This is one side of the fork round a driven, steered wheel, on the side of the parking brake. The wheel's axis is 203 mm above the floor, and the fork's steel top plate, to which the arm is fixed, has its underside 198 mm above the axis. The arm's inner face lies 84 mm from the middle of a 152 mm wide tyre.

A 90 mm sleeve, pressed in on the axis, carries the reducer's sliding end and must line up with the opposite arm. It stands 20 mm out of the arm's inner face, and the reducer bears on it from 4 to 19 mm off that face. The brake has a 180 mm square flange, 15 mm thick, with four M12 screws on a 100 mm radius at 45°. Load is up to 31 kN upward at the sleeve; side thrust goes to the other arm. Twenty a year.

The load runs up from the sleeve into the top plate, but it acts 21.5 mm inward of the arm's mid-thickness, so it bends the arm too. Beside the bore 150 × 20 mm remains: 31 kN gives 10 MPa, and its moment of 667 N m another 67 MPa. Together that is 77 MPa, under a quarter of the yield strength of S355, so a flat arm is enough. Threads and sleeve set the thickness: 20 mm of S355 takes the M12 screws over more than one and a half diameters, and gives the sleeve a long seat.

I make it 240 mm wide with a round end of 120 mm radius. That leaves 14 mm outside the tapped holes and keeps the arm 83 mm off the floor. The inner face clears the tyre by 8 mm.

The outline is laser cut with the 90 mm bore under size. After both arms are welded to the plate, they are bored in line, held by two fixture holes, so welding can't tilt the reducer.

The model, in FreeCAD:

```python
"""Brake arm, drawn lying flat.

The origin is on the wheel's axis, in the arm's inner face; y points up to the top plate, and z outward to the brake.
"""

import FreeCAD as App
import Part
from FreeCAD import Vector
from math import cos, radians, sin

CLEAR = {3: 3.4, 4: 4.5, 5: 5.5, 6: 6.6, 8: 9, 10: 11, 12: 13.5, 16: 17.5}
TYRE_D = 406
AXLE_Z = TYRE_D / 2
FORK_Z = 401
PLATE_T = 20
ARM_W = 240
FIXTURE_HOLES = [Vector(-55, 110, 0), Vector(25, 110, 0)]
PILOT_D = 90
MOTOR_BOLT_R = 100


def polar(r, angle):
    return r * cos(radians(angle)), r * sin(radians(angle))


def circle_of(r, count, start=0, z=0):
    return [Vector(*polar(r, start + 360 * k / count), z) for k in range(count)]


def stud(points, d, length):
    return [Part.makeCylinder(d / 2, length, p) for p in points]


ORIGIN = [Vector(0, 0, 0)]
MOTOR_BOLTS = circle_of(MOTOR_BOLT_R, 4, 45)


def make_brake_arm():
    """A fork's two arms are bored in line after welding."""
    r, top = ARM_W / 2, FORK_Z - AXLE_Z
    left, right = Vector(-r, 0, 0), Vector(r, 0, 0)
    top_left, top_right = Vector(-r, top, 0), Vector(r, top, 0)
    outline = Part.Wire([
        Part.Arc(left, Vector(0, -r, 0), right).toShape(),
        Part.LineSegment(right, top_right).toShape(),
        Part.LineSegment(top_right, top_left).toShape(),
        Part.LineSegment(top_left, left).toShape(),
    ])
    arm = Part.Face(outline).extrude(Vector(0, 0, PLATE_T))
    holes = stud(ORIGIN, PILOT_D, PLATE_T)
    holes += stud(MOTOR_BOLTS, 12, PLATE_T)
    holes += stud(FIXTURE_HOLES, CLEAR[6], PLATE_T)
    return arm.cut(holes)


result = make_brake_arm()
Part.show(result)
```
